Two decorative rims, each 5 mm thick, lie above the top of a printer's case, and spacers hold them apart at the corners. At each corner a Ø10 stem passes down through the whole stack, which must measure 19 mm from the case to the underside of the stem's head. Two spacers and two rims share that height. The stem's axis lies 26.5 mm from the rims' outer edges and 28.5 mm from their inner ones. One M5 screw clamps the stack. The spacer's edge is in plain view indoors, and 8,000 are needed a year.

Two rims take 10 of the 19 mm, so each spacer is 4.5 mm thick. The diameter is free up to 53 mm. I take 44 mm, which sets the edge 4.5 mm back from the rims' outer edge and spreads the clamp load widely.

The bore is 10.2 mm. With 0.2 mm of play it drops over the stem and is still centred by it, so the discs of a stack look aligned.

It is turned from aluminium 6061 bar and polished, because only the edge is seen and a lathe leaves that edge round and bright. Chamfers of 0.3 mm on both outer corners take off the burr and keep the line of the edge crisp.

CAD program (CadQuery, mm):

```python
"""Disc."""

import cadquery as cq

DISC_D = 44
DISC_T = 4.5
DISC_BORE = 10.2

result = (
    cq.Workplane("XY")
    .circle(DISC_D / 2)
    .extrude(DISC_T)
    .faces("<Z or >Z")
    .edges()
    .chamfer(0.3)
    .faces(">Z")
    .workplane(origin=(0, 0, DISC_T))
    .hole(DISC_BORE)
)
```
